- Closes the cavity in which a coolant plug's nose floats, and holds the nose in against pressure.
- Datum: the housing's end face, a flat ring from 24 to 27 mm diameter.
- The housing offers an M24 × 1 internal thread, 5.7 mm deep from that face, running out into a wider cavity.
- A PTFE washer, 22.4 mm outside and 15.2 mm inside, slides on this part's inner face, which must lie 6.1 mm inside the datum within 0.02 mm.
- The 14.3 mm nose passes through and moves 1.15 mm off centre in any direction. It must not touch.
- At full depth the socket's mouth, a ring from 19.5 to 21.6 mm diameter, stands 2.4 mm outside the datum. After 0.5 mm of overrun it must land on this part.
- Outward push: 554 N at 16 bar, 1.66 kN at burst.
- Fitted once, over the nose, from the front. 100,000 a year.

What matters most is the depth of the inner face, since the washer's running clearance depends on it. A 25.6 mm head therefore seats on the housing's end, and the 6.1 mm below it is turned, not set by feel. Sliding face, thread, shoulder and hole are cut in one chucking from 316 bar.

The hole is 16.8 mm: 1.25 mm round the nose, 0.1 mm more than it can move.

The M24 × 1 thread runs 4.5 mm, chamfers included, followed by a 1.6 mm relief so that the head can seat. Tightened to 8 N·m with thread locker, it clamps with roughly 8 / (0.2 × 0.024) = 1.7 kN, three times the working push.

The head stands 1.9 mm proud, which leaves the 0.5 mm of overrun. It tapers to 22 mm, just enough for the socket's 21.6 mm mouth when in line; off centre, part of the mouth overhangs the taper. A 3 mm slot, 1.2 mm deep, crosses the head on both sides of the hole for a peg spanner.

CAD program (FreeCAD, mm):

```python
"""Cover, from its sliding inner face at z = 0, with z rising outward; the housing's end face, the datum, is at z = BOSS_AT."""

import math
import FreeCAD as App
import Part
from FreeCAD import Vector

BREAK = 0.2  # edge break
HOUSING_L = 24.6
FLOOR_AT = 13.9
COVER_THREAD = 24
FLANGE_T = 3.5
WASHER_T = 0.8
FLANGE_GAP = 0.3  # between the floor of the housing's cavity and the nose's flange
COVER_AT = FLOOR_AT + FLANGE_GAP + FLANGE_T + WASHER_T
COVER_HOLE, THREAD_CHAMFER, RELIEF_W = 16.8, 0.7, 1.6
BOSS_D, BOSS_RIM, BOSS_L, BOSS_TOP_D = 25.6, 0.5, 1.9, 22
SLOT_W, SLOT_DEPTH = 3, 1.2  # for a peg spanner
BOSS_AT = HOUSING_L - COVER_AT
COVER_L = BOSS_AT + BOSS_L


def run(d0, d1, angle):
    """Length of a cone between two diameters."""
    return abs(d1 - d0) / 2 / math.tan(math.radians(angle))


def stud(thread, neck_d, neck_w, length):
    """Outline of a threaded stud from its end to its shoulder: chamfer, thread, chamfer, neck."""
    chamfer_l = run(neck_d, thread, 45)
    return [(neck_d, 0), (thread, chamfer_l), (thread, length - neck_w - chamfer_l), (neck_d, length - neck_w), (neck_d, length)]


COVER_STUD_LINE = stud(COVER_THREAD, COVER_THREAD - 2 * THREAD_CHAMFER, RELIEF_W, BOSS_AT)
BOSS_LINE = [(BOSS_D, BOSS_AT), (BOSS_D, BOSS_AT + BOSS_RIM), (BOSS_TOP_D, COVER_L)]
COVER_HOLE_LINE = [(COVER_HOLE + 2 * BREAK, 0), (COVER_HOLE, BREAK), (COVER_HOLE, COVER_L - BREAK), (COVER_HOLE + 2 * BREAK, COVER_L)]


def section(outline):
    """Half section between an outline and the axis, ready to revolve."""
    points = [(0, outline[0][1]), *[(d / 2, z) for d, z in outline], (0, outline[-1][1])]
    return Part.Face(Part.makePolygon([Vector(x, 0, z) for x, z in points + points[:1]]))


cover = section(COVER_STUD_LINE + BOSS_LINE).revolve(Vector(0, 0, 0), Vector(0, 0, 1), 360)
hole = section(COVER_HOLE_LINE).revolve(Vector(0, 0, 0), Vector(0, 0, 1), 360)
slot = Part.makeBox(BOSS_D, SLOT_W, SLOT_DEPTH, Vector(-BOSS_D / 2, -SLOT_W / 2, COVER_L - SLOT_DEPTH))

result = cover.cut(hole).cut(slot)
Part.show(result)
```
